- Sits on the end of one stator tooth, under the end turns of its coil, and keeps them off the core.
- Datum: the core's end face and the motor's axis. The tooth is 10 mm wide and runs outward from a shoe that ends 37.5 mm from the axis. Slot film, 0.25 mm thick, stands 3 mm out of the core along both flanks, behind the shoe and along the floor of each slot, which meets the tooth 54.36 mm from the axis.
- The coil: 1.6 mm wire in three layers, lying 38.5 to 53.7 mm from the axis. The wire turns each corner at 1.7 mm inside radius, and pulls while it is wound.
- Location: a 2.5 mm hole in the core, on the tooth's centre line, 56.5 mm out.
- A circuit board rests 12 mm above the end face.
- Neighbouring teeth follow every 30°. The rotor turns within 34.4 mm, and the housing starts at 59 mm at the narrower end.
- Copper at about 136 °C.
- Needed: 72,000 a year.

The piece must guide wire, insulate and stay stiff near 136 °C. PPS with 40% glass does that, and 72,000 a year pay for an injection mould.

A saddle as wide as the tooth carries the coil, 4.7 mm high. Its upper edges have a radius of 2.1 mm, larger than the wire's 1.7 mm bend, so no corner digs into the enamel. It is hollow from below, with walls of about 1.6 mm, to keep the moulding even.

Two fences hold the turns between 38.3 and 54.4 mm. The inner one is 9 mm high, with wings that follow the shoe. The outer one is 12 mm high, so it also carries the board. At 26 mm wide it leaves about 3 mm to its neighbour.

Behind it a foot carries a 2.4 mm peg, 3 mm long, chamfered to find its hole. Fences and foot have 1° of draft.

The part in build123d (millimetres):

```python
"""Tooth insulator."""

from build123d import *

TOOTH_W = 10
SHOE_AT = 37.5
PEG_AT = 56.5
PEG_D = 2.4
PEG_L = 3
SADDLE_H, FENCE_H, FENCE_T, FENCE_W, OUTER_FENCE_H, OUTER_FENCE_T, OUTER_FENCE_W = 4.7, 9, 1.5, 12.6, 12, 1.8, 26
SADDLE_WALL = 1.6
BAY_FROM = 38.3
BAY_TO = 54.4
FOOT_TO = 58.2


def polygon(points, plane=Plane.XZ):
    """A sketch through (u, v) or (u, v, corner radius)."""
    with BuildSketch(plane) as sketch:
        with BuildLine():
            Polyline(*[p[:2] for p in points], close=True)
        make_face()
        for u, v, radius in (p for p in points if len(p) == 3):
            fillet(sketch.vertices().sort_by_distance((u, v, 0))[0], radius)
    return sketch.sketch


def both_halves(half):
    """These points, then their mirror images across x."""
    return [*half, *((x, -y, *radius) for x, y, *radius in reversed(half))]


def saddle_pocket():
    with BuildPart() as pocket:
        with BuildSketch():
            with Locations(((BAY_FROM + BAY_TO) / 2, 0)):
                RectangleRounded(BAY_TO - BAY_FROM, TOOTH_W - 2 * SADDLE_WALL, 1)
        extrude(amount=SADDLE_H - SADDLE_WALL, taper=2)
        fillet(pocket.edges().group_by(Axis.Z)[-1], 0.6)
    return pocket.part


with BuildPart() as insulator:
    # saddle under the coil's end, between the ends of two liners
    extrude(polygon([(-TOOTH_W / 2, 0), (TOOTH_W / 2, 0), (TOOTH_W / 2, SADDLE_H, 2.1), (-TOOTH_W / 2, SADDLE_H, 2.1)], Plane.YZ.offset(BAY_FROM - 0.5)), amount=BAY_TO - BAY_FROM + 1, dir=(1, 0, 0))
    # the fence at the bore has two wings that follow the shoe, behind the liners' lips
    wing = FENCE_W / 2 - TOOTH_W / 2
    half = [(BAY_FROM, TOOTH_W / 2), (SHOE_AT, TOOTH_W / 2), (SHOE_AT - wing, FENCE_W / 2), (SHOE_AT - wing - 1, FENCE_W / 2 - 1), (BAY_FROM - FENCE_T, TOOTH_W / 2 - wing)]
    extrude(polygon(both_halves(half), Plane.XY), amount=FENCE_H, taper=1)
    # the fence at the yoke
    with BuildSketch():
        with Locations((BAY_TO + OUTER_FENCE_T / 2, 0)):
            RectangleRounded(OUTER_FENCE_T, OUTER_FENCE_W, 0.5)
    extrude(amount=OUTER_FENCE_H, taper=1)
    add(saddle_pocket(), mode=Mode.SUBTRACT)
    # foot and peg
    with BuildSketch():
        with Locations((FOOT_TO, 0)):
            RectangleRounded(FOOT_TO - BAY_TO - 0.7, TOOTH_W - 2, 0.5, align=(Align.MAX, Align.CENTER))
    extrude(amount=OUTER_FENCE_T, taper=1)
    with Locations((PEG_AT, 0, -PEG_L / 2)):
        Cylinder(PEG_D / 2, PEG_L)
    chamfer(insulator.edges().sort_by(Axis.Z)[0], 0.3)

result = insulator.part
```
